Behind this cover lie the circuit board and wires of a robot arm's joint, and it must keep dust out and come off for service; 300 are needed a year. Four pillars with M3 threads stand evenly spaced on a 96 mm circle, and from their tops the wires' loops reach no higher, within 52 mm of the axis. The housing's rim is 118 mm outside and 110 mm inside; its plane crosses the axis 28.6 mm below the pillar tops, tilted by 12° so that the rim is highest midway between two pillars, and carries a 1.5 mm foam gasket that wants squeezing by a third, while the end face has to show a badge.

At 300 a year a drafted cup with four screw towers pays for a simple mould. It is ABS with 2.5 mm walls, parted along the slanted rim, so the tool opens without slides.

The towers stand on the pillars and so fix the height: the rim stops 1 mm off the housing, and the gasket is squeezed from 1.5 to 1 mm however hard the screws are pulled. The towers taper, and the screw heads sit in wells 4 mm deep in the end face.

That face lies 11.4 mm above the pillar tops, which leaves 8.9 mm of free height over the wires. A bead round the rim stiffens the wall where the gasket pushes back. Grooves 1 mm deep surround a plain field for the badge, and the gate sits there, so its mark is covered.

The part in build123d (millimetres):

```python
"""Large cap. z runs up the joint's axis: the pillar tops are at z = 78.6, and the housing's rim crosses the axis at z = 50 and rises toward +x."""

import math
from types import SimpleNamespace
from build123d import *

BOARD_T = 1.6
CAP_SLANT = 12
CAP_GAP = 1
CAP_GROOVES, CAP_GROOVE_PITCH, CAP_GROOVE_W, CAP_BADGE = 17, 6, 2.6, [(-15, -25), (15, -43), (15, 25), (-15, 43)]
CAP_CROWN = 0.6  # not used on this cap
LARGE = SimpleNamespace(
    name="Large", r=59, port_r=58, port=67, face=-73.5, end=-66.5, lip=50, top=90, cap_wall=2.5, crease=24,
    rim=3.5, rim_r=57, pilot=90, recess=3, bolt=4, bolt_length=10, bolt_r=51, keyhole=8.8, twist=9, key_angle=36,
    bolt_angles=[60 * k + side for k in range(6) for side in (-11, 11)], ribs=12, rib_ring=20, channel=16,
    hub=63, hub_z=-62.5, hub_bolt=6, hub_bolts=8, hub_r=21, hub_bolt_length=16,
    gear_body=86, gear_flange=107, gear_flange_t=10, gear_pilot=67, gear_bolt=5, gear_bolts=10, gear_r=48, gear_bolt_length=25,
    cup=63.5, wave=13, plate_d=107, plate_screw_r=47, keeper=49, keeper_r=21.5, keeper_screw=12,
    shoulder=-22, plate=6, neck=80, stator=85, stator_bore=50, stator_z=(-10, 20), seat=24, deck=32, room=110,
    shrink=0.09, slider=3.2, bearing=6805, seal=32, seal_width=4, shaft_bore=19, shaft_end=24, flat=0.8, magnet_seat=34, tube=18, tube_wall=1,
    bush=(20, 10), clutch=32, clutch_spring=(25, 31.5, 0.5, 4, 2.9), bearing_spring=(32, 36.6, 0.35, 4, 2.5), circlip=(22.9, 29, 1.2),
    star=28, star_hub=38, code_ring=34, pillar_r=48, pillar_angles=(45, 135, 225, 315), cap_pillar=25,
    brake_angle=90, lead_angle=180, reader_angle=270, bus_angle=115, board_r=52, notch=7,
    rated=87, peak=200, speed=150)
BOARD_PILLAR = 20
CUT, KEEP = Mode.SUBTRACT, Mode.INTERSECT


def polar(r, *angles):
    return [(r * math.cos(math.radians(a)), r * math.sin(math.radians(a))) for a in angles]


def outline(points, on=Plane.XY, rounded=False):
    """A closed sketch. A third number on a point chamfers that corner, or rounds it."""
    with BuildSketch(on) as sketch:
        Polygon(*(p[:2] for p in points), align=None)
        for p in points:
            if len(p) > 2:
                (fillet if rounded else chamfer)(sketch.vertices().sort_by_distance((*p[:2], 0))[0], p[2])
    return sketch.sketch


def turn(points, on=Plane.XY, mode=Mode.ADD):
    """Revolves (r, z) points about the normal of a plane."""
    revolve(outline(points, Plane(on.origin, on.x_dir, -on.y_dir)), Axis(on.origin, on.z_dir), mode=mode)


def rim_plane(m):
    return Plane(Pos(0, 0, m.lip) * Rot(0, -CAP_SLANT, 0))


def cap_seat(m):
    return m.deck + BOARD_PILLAR + BOARD_T + m.cap_pillar


def cap_room(m):
    low, waist, r = m.lip - m.r / 3, m.lip + m.r / 4, m.r - m.cap_wall
    with BuildPart() as part:
        revolve(outline([(0, low), (r + 0.5, low), (r, waist), (r - 1.5, m.top - m.cap_wall, 2), (0, m.top - m.cap_wall)], Plane.XZ, rounded=True), Axis.Z)
    return part.part


m = LARGE

screws, low, waist = polar(m.pillar_r, *m.pillar_angles), m.lip - m.r / 3, m.lip + m.r / 4
with BuildPart() as bead:
    turn([(0, low), (m.r + 1.7, low), (m.r + 0.9, m.top), (0, m.top)])
    split(bisect_by=rim_plane(m).offset(4), keep=Keep.BOTTOM)
    chamfer(bead.faces().sort_by(Axis.Z)[-1].edges(), 1)
with BuildPart() as part:
    revolve(outline([(0, low), (m.r + 0.5, low), (m.r, waist), (m.r - 1.5, m.top, m.r / 12), (0, m.top)], Plane.XZ, rounded=True), Axis.Z)
    add(bead.part)
    add(cap_room(m), mode=CUT)
    split(bisect_by=rim_plane(m).offset(CAP_GAP), keep=Keep.TOP)
    for x, y in screws:
        turn([(0, cap_seat(m)), (4.4, cap_seat(m)), (4.7, m.top - 1.5), (0, m.top - 1.5)], Plane((x, y, 0)))
        turn([(0, cap_seat(m)), (1.8, cap_seat(m)), (1.7, m.top - 4), (3.1, m.top - 4), (3.2, m.top), (0, m.top)], Plane((x, y, 0)), CUT)
    if m is LARGE:  # ribbed top round a plain badge
        with BuildSketch(Plane.XY.offset(m.top)):
            with GridLocations(CAP_GROOVE_PITCH, 0, CAP_GROOVES, 1):
                Rectangle(CAP_GROOVE_W, 2 * m.r)
            Circle(m.r - 7, mode=KEEP)
            Polygon(*CAP_BADGE, align=None, mode=CUT)
            with Locations(*screws):
                Circle(5, mode=CUT)
        extrude(amount=-1, mode=CUT)
    else:  # raised top, notched round the screws
        with BuildSketch(Plane.XY.offset(m.top)):
            Circle(m.r - 6)
            with Locations(*screws):
                Circle(5, mode=CUT)
        extrude(amount=CAP_CROWN)

result = part.part
```
